A thyristor is fired through a contact on the centre of its top face, inside a 7 mm bore in the surrounding cathode metal. Design that contact. From the chip's face upward, a sprung plastic plunger begins at 0.5 mm and pushes down with 3.5 N; it has a central pocket 2.15 mm across and 2 mm deep, open to one side. The firing lead, with a 0.2 mm² conductor, arrives through that side opening about 1.6 mm up and must be soldered on before assembly. Pulses are 200 mA at 3 V, the contact is never renewed, and temperatures reach 125 °C. Yearly need: 60,000.

At 3 V and 3.5 N, a film of oxide could stop a firing pulse, so the contact is silver-plated. The body is brass, which solders readily and can be cold-headed from 2 mm wire.

It has a flat head 3.4 mm across and 0.5 mm thick. The plunger presses on the head's upper side, right above the contact face. The head leaves 1.8 mm to the cathode metal all round.

The 2 mm shank fits the plunger's pocket with 0.15 mm of play. The whole pin is 2.3 mm tall, and the pocket's roof is at 2.5 mm, so the plunger can't land on the shank's end and always loads the head.

A fork 0.7 mm wide is cut into the shank from 1.3 mm up. The conductor lies in it at the height where the lead arrives and is soldered there. The head needs only about 1.4 mm of wire length to fill it, a small upset.

The part in OpenSCAD (millimetres):

```openscad
// Gate pin. The gate lead is soldered into its fork.

$fn = 96;

pin_d = 2;
pin_l = 2.3;
pin_head_d = 3.4;
pin_head_t = 0.5;
fork_w = 0.7;
fork_z = 1.3;

module pin() {
    difference() {
        union() {
            cylinder(d = pin_head_d, h = pin_head_t);
            cylinder(d = pin_d, h = pin_l);
        }
        translate([-pin_head_d / 2, -fork_w / 2, fork_z])
            cube([pin_head_d, fork_w, pin_l]);
    }
}

pin();
```
